Joins a gripper's air piston to the crossbar that moves its jaws. Heights are from the rod's lower end.

1. The lower end sits in the piston's 6 mm pilot, 1.5 mm deep. An M3 countersunk screw enters it by 5.8 mm.
2. The crossbar seats at 25.5 mm. An M3 screw enters 5.1 mm there. A pocket in the crossbar, 6.2 x 5.2 mm and 1.55 mm deep, must stop the rod turning.
3. A hard-anodised guide, 5.97 mm after coating, surrounds the rod from 6.5 to 19.2 mm when the piston is down. The rod then rises 4.96 mm.
4. A rubber quad ring in the guide seals on the rod, and is pushed over its upper end at assembly.
5. Pull: up to 780 N. Both screws must be tightened with hand tools.

Quantity: 1,000 a year.

The rod slides in a hard bore and under a rubber seal, yet needs a thread in each end. Hardened shafting gives a hard skin over a core soft enough to tap. It is cut to 25.5 mm, tapped M3 to 7 mm at both ends, and ground to 5.94 mm, which leaves 0.03 mm in the guide.

Two flats at the upper end, 4.94 mm across, fit the crossbar's pocket and a 5 mm spanner, so the lower screw can be tightened against them. They end about 21.3 mm up, above the guide at the lowest position, so in use they never enter it.

The flats run out in a 3 mm radius, and the upper end has a 30° lead-in. Both spare the seal when it is pushed on.

The screws are the weakest section in the pull: 780 / 5.03 = 155 MPa in an M3 thread.

The part in CadQuery (millimetres):

```python
"""Rod."""

from math import radians, tan
import cadquery as cq

LEAD_ANGLE = 30
ROD_EDGE = 0.2
ROD_D, ROD_L, ROD_THREAD, ROD_DRILLED, ROD_LEAD = 5.94, 25.5, 7, 8.5, 0.5
ROD_FLATS, ROD_FLATS_L, ROD_FLATS_R = 4.94, 2.5, 3  # for a 5 mm spanner and the crossbar's pocket; their round run-out spares the rod seal
ROD_SCREW_D = 3
TAP_DRILL = {2.5: 2.05, 3: 2.5, 4: 3.3, 5: 4.2}
POINT = tan(radians(31))  # height of a 118 degree drill point over its radius


def turned(points):
    """A solid of revolution about z through (radius, z) points."""
    return cq.Workplane("XZ").polyline(points).close().revolve(360, (0, 0, 0), (0, 1, 0))


def tapped(d, thread, depth, lead):
    """A thread at its major diameter, and the tap drill's hole."""
    r, drill = d / 2, TAP_DRILL[d] / 2
    return turned([
        (0, 0), (r + lead, 0), (r, -lead), (r, -thread),
        (drill, -thread), (drill, -depth), (0, -depth - drill * POINT),
    ])


screw_hole = tapped(ROD_SCREW_D, ROD_THREAD, ROD_DRILLED, ROD_EDGE)
r, flat, lead = ROD_D / 2, ROD_FLATS / 2, ROD_LEAD * tan(radians(LEAD_ANGLE))
rod = turned([(0, 0), (r - ROD_EDGE, 0), (r, ROD_EDGE), (r, ROD_L - ROD_LEAD), (r - lead, ROD_L), (0, ROD_L)])

# Two flats at the crossbar's end, with the same lead-in
flat_cut = (
    cq.Workplane("YZ")
    .center(flat + ROD_FLATS_R, ROD_L)
    .slot2D(2 * ROD_FLATS_L + 2 * ROD_FLATS_R, 2 * ROD_FLATS_R, 90)
    .extrude(r, both=True)
)
lead_cut = (
    cq.Workplane("YZ")
    .polyline([(flat - lead, ROD_L), (flat, ROD_L - ROD_LEAD), (r, ROD_L - ROD_LEAD), (r, ROD_L)])
    .close()
    .extrude(r, both=True)
)
for cutter in (flat_cut, lead_cut):
    rod = rod.cut(cutter).cut(cutter.mirror("XZ"))

rod = rod.cut(screw_hole.translate((0, 0, ROD_L)))
rod = rod.cut(screw_hole.rotate((0, 0, 0), (1, 0, 0), 180))

result = rod
```
